Design the upright at the head end of a coffin's side wall. There is one on each side, 300 a year in all.

Datum: the wall's outer end on its outside face, and the upright's underside. The wall is 28 mm thick and the upright 398 mm high. Two level rails end 85 mm from the datum, one from 0 to 128 mm in height and one from 303 to 398 mm. A 12 mm wooden panel between them runs 11 mm past their ends and edges, and must be able to swell.

The end wall, also 28 mm thick, butts against the inner face. Its outside is flush with the datum, and the two walls meet at 103° inside.

When a bearer lifts, the lower rail brings 245 N upward and a twist of 16 Nm. Hands and clothes brush the outer corner.

One pattern can serve both sides if everything is symmetrical from end to end, so I place all holes and the groove that way. Turned over, the right stile becomes the left.

It is pine, sawn 85 mm wide outside, with its outer edge bevelled at 13° to lie flush with the end wall. That corner is eased by 1.5 mm.

The twist sets the rail joint. Dowels 25, 65 and 100 mm from the end spread over 75 mm, so the outer ones see about 16.4 / 0.075 = 220 N. The third starts in the floor of the 14 mm panel groove.

Four more dowels enter the inner face for the end wall. These holes are only 18 mm deep, which leaves about 10 mm of wood to the outside.

CAD program (FreeCAD, mm):

```python
"""Head corner stile."""

from math import cos, radians, sin, tan
import FreeCAD as App
import Part
from FreeCAD import Vector

ANGLE = 13
WALL, WALL_H, CORNER_EASE = 28, 410, 1.5
STILE_W = 85
LINTEL = 315
PANEL_T, PANEL_PLAY = 12, 0.4
GROOVE, BITE = 14, 11  # depth of a groove, and how far a panel enters it
DOWEL_D = 10
BORE = 21
CORNER_SHIFT = 3  # corner dowels sit less deep in the face of a stile than in the edge of the other
RAIL_DOWELS = (25, 65)  # from the outer edge of a wall rail
HIGH_DOWEL = 100
JOINT_DOWELS = (-162, -54, 54, 162)  # wall to wall, from the middle of a side stile
CLEAT_T = 12
GROOVE_STOP = WALL_H - LINTEL - BITE  # from each end of a stile
SIDES = (1, -1)
LEAD = 5  # slanted bores start this far outside the face


def slope(angle):
    return tan(radians(angle))


def slant(size, angle):
    return size / cos(radians(angle))


def heading(angle):
    return Vector(cos(radians(angle)), sin(radians(angle)), 0)


def stile(width, height, bevel, joint, into, depth):
    """Grooved edge at x = 0, outside toward -y, middle of thickness and height at y = z = 0.

    The brief's datum is at (width, -WALL / 2, -height / 2). Turned end for end it serves the other side.
    """
    ease = heading(90 - bevel) * CORNER_EASE
    bottom = -height / 2
    outline = Part.makePolygon([
        Vector(0, -WALL / 2, bottom),
        Vector(width - CORNER_EASE, -WALL / 2, bottom),
        Vector(width + ease.x, -WALL / 2 + ease.y, bottom),
        Vector(width + WALL * slope(bevel), WALL / 2, bottom),
        Vector(0, WALL / 2, bottom),
        Vector(0, -WALL / 2, bottom),
    ])
    piece = Part.Face(outline).extrude(Vector(0, 0, height))

    r = (PANEL_T + PANEL_PLAY) / 2
    end = height / 2 - GROOVE_STOP
    slot = Part.Wire([
        Part.LineSegment(Vector(0, r, -end), Vector(0, r, end)).toShape(),
        Part.Arc(Vector(0, r, end), Vector(0, 0, end + r), Vector(0, -r, end)).toShape(),
        Part.LineSegment(Vector(0, -r, end), Vector(0, -r, -end)).toShape(),
        Part.Arc(Vector(0, -r, -end), Vector(0, 0, -end - r), Vector(0, r, -end)).toShape(),
    ])
    groove = Part.Face(slot).extrude(Vector(GROOVE, 0, 0))

    rail_bores = [
        Part.makeCylinder(DOWEL_D / 2, BORE, Vector(0, 0, s * (height / 2 - z)), Vector(1, 0, 0))
        for s in SIDES for z in RAIL_DOWELS
    ]
    high_bores = [
        Part.makeCylinder(DOWEL_D / 2, BORE, Vector(GROOVE, 0, s * (height / 2 - HIGH_DOWEL)), Vector(1, 0, 0))
        for s in SIDES
    ]
    joint_bores = [
        Part.makeCylinder(DOWEL_D / 2, LEAD + depth, joint - into * LEAD + Vector(0, 0, z), into)
        for z in JOINT_DOWELS
    ]
    piece = piece.cut(groove)
    for bore in rail_bores + high_bores + joint_bores:
        piece = piece.cut(bore)
    return piece


joint = Vector(STILE_W + WALL * slope(ANGLE) - slant(WALL / 2, ANGLE), WALL / 2, 0)

result = stile(STILE_W, WALL_H - CLEAT_T, ANGLE, joint, heading(90 - ANGLE) * -1, BORE - CORNER_SHIFT)
Part.show(result)
```
